Please design the front of a small hand-operated control unit that hangs on a crane lifter, out in the rain. We make 150 a year and don't want a mould.

Datum is the lid's centre, x right, y up. It closes a case of 165 × 115 mm with 6 mm corner radii. A soft foam gasket, 3 mm thick, follows the case's 3 mm wide rim. It is squeezed to 2 mm when the lid seats on four hard stops at (±77, ±52), where 3.5 mm tapping screws enter the case.

It carries four push buttons with 19 mm threads, at (54, 24), (−9, −33), (23, −33) and (54, −33); their nuts are 22 mm across flats. A display is glued on from behind, centred at (−26, 23). Its cover glass, 51.4 × 39.4 mm with 2 mm corner radii, stands 3.5 mm proud of the 66 × 48 mm module and should be shielded from knocks.

With no mould wanted, I have the lid sintered from PA12 powder. It is a flat plate with two ribs on its back. It has the case's outline, 165 × 115 mm with 6 mm corners, so the edges run flush.

The display sets the thickness. Its glass stands 3.5 mm proud, so a 4 mm plate leaves it 0.5 mm below the surface, where a knock meets the lid first. The opening is 52 × 40 mm, 0.3 mm clear of the glass on each side, and the module behind overlaps it for the glue.

The buttons' holes are 19.3 mm. At the closest pair, 31 mm apart, nearly 12 mm of plate remains between them, and the nuts clear each other.

The four screw holes are 3.9 mm and lie over the stops. Tightening therefore clamps plastic on plastic there, and can't crush the gasket.

Between the screws, though, a plain plate is too limp to keep the rain out. Soft closed-cell foam at this squeeze pushes back with about 0.03 MPa, so the two long sides put 28 N on a span of 154 mm. With I = 115 × 4³ / 12 = 613 mm⁴ and E = 1700 MPa that would bow it 1.3 mm; as the foam slackens it would settle near 0.6 mm, with only 0.4 mm of the 1 mm squeeze left at mid-side. The lid therefore has two ribs on its back, 3 mm wide, 10 mm deep and 136 mm long, centred at (0, ±50.5). They make it six times as stiff, which cuts the bow to about 0.2 mm and keeps 0.8 mm of the squeeze, and they clear the case's walls, the nuts and the display.

The model, in CadQuery:

```python
"""Control lid."""

import cadquery as cq

UNIT = (165, 115, 71)
UNIT_R = 6
LID_T = 4
UNIT_CORNERS = [(77 * x, 52 * y) for x in (1, -1) for y in (1, -1)]
UNIT_BUTTONS, UNIT_BUTTON = [(54, 24), (-9, -33), (23, -33), (54, -33)], 19
SCREEN_AT, SCREEN = (-26, 23), (52, 40)
TAPPER = 3.5
RIB, RIB_Y = (136, 3, 10), 50.5  # two ribs on the back keep the gasket squeezed between the screws

screen = (
    cq.Workplane("XY")
    .center(*SCREEN_AT)
    .rect(*SCREEN)
    .extrude(LID_T)
    .edges("|Z")
    .fillet(2)
)
ribs = (
    cq.Workplane("XY")
    .pushPoints([(0, RIB_Y), (0, -RIB_Y)])
    .rect(*RIB[:2])
    .extrude(-RIB[2])
)

lid = (
    cq.Workplane("XY")
    .rect(*UNIT[:2])
    .extrude(LID_T)
    .edges("|Z")
    .fillet(UNIT_R)
    .faces(">Z")
    .workplane(origin=(0, 0, LID_T))
    .pushPoints(UNIT_CORNERS)
    .hole(TAPPER + 0.4)
    .pushPoints(UNIT_BUTTONS)
    .hole(UNIT_BUTTON + 0.3)
    .cut(screen)
    .union(ribs)
)

result = lid
```
